This is the upper, moving half of a lift-off hinge for a small steel service door on an indoor cart. The door is 196 x 189 x 8 mm and weighs about 2.4 kg; it opens by hand and lifts straight up off its hinges.

Requirements, from the hinge axis and the plane where the two halves meet:
- The fixed half is a 12 mm round post with a pin 5.8 mm in diameter standing 16 mm above that plane.
- The axis lies 6 mm outside the door's outer face and 1 mm beyond its edge. The socket is joined to the door there for good.
- The cart's wall is flush with the door's outer face, and its edge lies 1 mm from the axis on the other side. The fixed half is welded to the wall.
- The door's weight rests on the meeting plane.
- The door swings 180° and must not bind after painting.
- Two per door, 40 a year.

The loads are tiny: 24 N of door, so strength decides nothing. Weldability and a clean bore do, and S235 bright bar turned on the lathe gives both.

The outside is 11 mm, 1 less than the fixed half, so that the socket turns clear of the wall's edge. At 12 mm it would pass that edge at √(6² + 1²) − 6 = 0.08 mm; two coats of 0.06 mm need 0.12, and the hinge would bind once it is painted. At 11 mm the gap is 0.58 mm. It is the same at the door's outer edge, where the weld goes, and the weld bridges as much; a jig with a pin in the bore holds the axis in its place meanwhile. The socket is 25 long.

The door's own edge passes the 12 mm fixed half at 0.08 mm too, and no socket can change that. The door's designer is therefore asked for a 2 mm chamfer at 45° on the outer edge of the hinge side, over its whole height except at the sockets' welds. That leaves √(6² + 3²) − 6 = 0.71 mm; without the chamfer the door binds once it is painted.

The bore is 6 mm, which gives 0.2 of play on the pin. Paint would fill most of that, so the bore is masked. It is blind and 18 deep, 2 more than the pin's length, so the pin's tip never touches bottom and the door sits on the ring-shaped end face as asked. The remaining 7 mm closes the top against dirt. The upper rim has a 1 mm chamfer, since hands pass it.

CAD program (CadQuery, mm):

```python
"""Hinge socket."""

import cadquery as cq

LEAD_IN = 1
SOCKET_D = 11  # the fixed half is 12; 1 less keeps the painted socket off the wall's edge
HINGE_L = 25
HINGE_PIN_D = 6
HINGE_PIN_L = 16

result = (
    cq.Workplane("XY")
    .circle(SOCKET_D / 2)
    .extrude(HINGE_L)
    .faces(">Z")
    .edges()
    .chamfer(LEAD_IN)
    .cut(cq.Workplane("XY").circle(HINGE_PIN_D / 2).extrude(HINGE_PIN_L + 2))
)
```
